- Protects and aims the camera that looks out between a robot gripper's fingers.
- It stands on a flat ring, 39 mm across, which is the datum. Two M2.5 cap screws at 13.3 mm each side of the axis go through the ring into the gripper.
- The camera's lead comes up 14 mm from the axis, 30° round from one screw; the bundle is about 2 mm thick.
- With the jaws open, a moving boss comes within 0.4 mm of the datum from behind.
- Camera: 31.9 mm across, 26 long, with a plug at its back that is fitted by hand. It must come out for repair.
- The fingers close to 28 mm from the axis at 60 mm ahead.
- Knocks, rain and dust; 40 a year.

A turned cup does it all, once sealed: 38 mm outside, 32 inside and 56 long, in 6061. It stays well inside the fingers' 28 mm radius.

The camera goes in from the front until it is flush with the mouth. Behind it remain 27 mm for the plug and a loop of lead, so the plug can be joined outside and then pushed in.

The floor is 3 mm thick and flat underneath, since the boss leaves no room for anything to stand out there. The screw heads sit inside the cup. At 13.3 mm from the axis a 4.5 mm head reaches 15.55, just within the 16 mm bore. A 3.8 mm hole passes the lead.

Three M3 set screws, 120° apart and 46 mm up, grip the camera near the middle of its length. The 3 mm wall gives them their thread, and loosening them frees the camera.

A gap of 0.05 mm runs all round the camera, and left open it would let rain and dust through to the plug. So the bore has a 1 mm lead-in at the mouth, where the other edges have 0.4 mm, and once the camera is in, a bead of neutral-cure silicone fills it. A 0.4 mm bead would be too thin to trust under knocks, and hard to cut out.

The same silicone goes on the set screws' threads and under the heads of the two cap screws. It also fills the lead's hole, which is 3.8 mm wide round a 2 mm bundle, once the lead for the loop has been drawn through; it is worked in between the wires. The floor's underside then needs none, so none can squeeze out toward the boss. For repair the bead at the mouth is cut out first, and a new one is laid afterwards. The set screws get fresh silicone on their threads too, since turning them breaks the old seal.

The part in build123d (millimetres):

```python
"""Camera shell."""

import math
from build123d import *

CAMERA_WAY = (14, 30)  # radius and angle of the hole for the camera's lead in the floor
CLEAR = {2: 2.4, 2.5: 2.9, 3: 3.4, 4: 4.5, 5: 5.5, 6: 6.6, 8: 9}


def polar(r, angle, at=(0, 0)):
    return at[0] + r * math.cos(math.radians(angle)), at[1] + r * math.sin(math.radians(angle))


def on(face, level, points=((0, 0),)):
    """Places on a face, z pointing out of it. The points give the other two coordinates in the order x, y, z."""
    k, sign = "XYZ".index(face[1]), 1 if face[0] == "+" else -1
    return [Location(Plane((*p[:k], level, *p[k:]), x_dir=[i == (k + 1) % 3 for i in range(3)], z_dir=[sign * (i == k) for i in range(3)])) for p in points]


def around(r, angles, levels, at=(0, 0)):
    """Places on a cylinder along z, pointing outward."""
    return [Pos(*at, z) * Rot(0, 0, a) * Pos(r, 0, 0) * Rot(0, 90, 0) for a in angles for z in levels]


def outline(points, plane=Plane.XY, r=0, only=None):
    """A polygon with all its corners rounded, or only those named."""
    with BuildSketch(plane) as s:
        with BuildLine():
            Polyline(*points, close=True)
        make_face()
        if r:
            fillet([s.vertices().sort_by_distance(at)[0] for at in only] if only else s.vertices(), r)
    return s.sketch


def turned(start, outside, bore=(), lead=0.4):
    """Half section of a turned piece, with a lead-in on every free edge. A third number in a step gives it a lead-in of its own."""
    def corners(steps):
        levels = [start] + [s[1] for s in steps]
        return [(s[0] / 2, z, s[2] if len(s) > 2 else lead) for s, a, b in zip(steps, levels, levels[1:]) for z in (a, b)]
    ring = corners(outside) + corners(bore or [(0, outside[-1][1])])[::-1]
    points = []
    for a, (r, z, c), b in zip(ring[-1:] + ring, ring, ring[1:] + ring[:1]):
        u, v = Vector(r - a[0], z - a[1]), Vector(b[0] - r, b[1] - z)
        if r and c and u.cross(v).Z > 0 and min(u.length, v.length) > 2.2 * c:
            points += [Vector(r, z) - u.normalized() * c, Vector(r, z) + v.normalized() * c]
        else:
            points.append(Vector(r, z))
    return outline(points, Plane.XZ)


def spun(points):
    """A solid of revolution about z through (radius, z) points."""
    with BuildPart() as p:
        revolve(outline(points, Plane.XZ), Axis.Z)
    return p.part


def cut(places, tool):
    with Locations(*places):
        add(tool, mode=Mode.SUBTRACT)


def drilled(places, d, depth):
    cut(places, spun([(0, 0), (d / 2, 0), (d / 2, -depth), (0, -depth)]))


CAMERA_SCREWS, CAMERA_SET_SCREWS = [(-13.3, 0), (13.3, 0)], ((60, 180, 300), [46])


def camera_seat_holes(depth):
    drilled(on("-Z", 0, CAMERA_SCREWS), CLEAR[2.5], depth)
    drilled(on("-Z", 0, [polar(*CAMERA_WAY)]), 3.8, depth)


with BuildPart() as p:
    revolve(turned(0, [(38, 56)], [(0, 3), (32, 56, 1)]), Axis.Z)  # the wider lead-in at the mouth takes a bead of silicone round the camera
    camera_seat_holes(3)
    drilled(around(19, *CAMERA_SET_SCREWS), 3, 5)

result = p.part
```
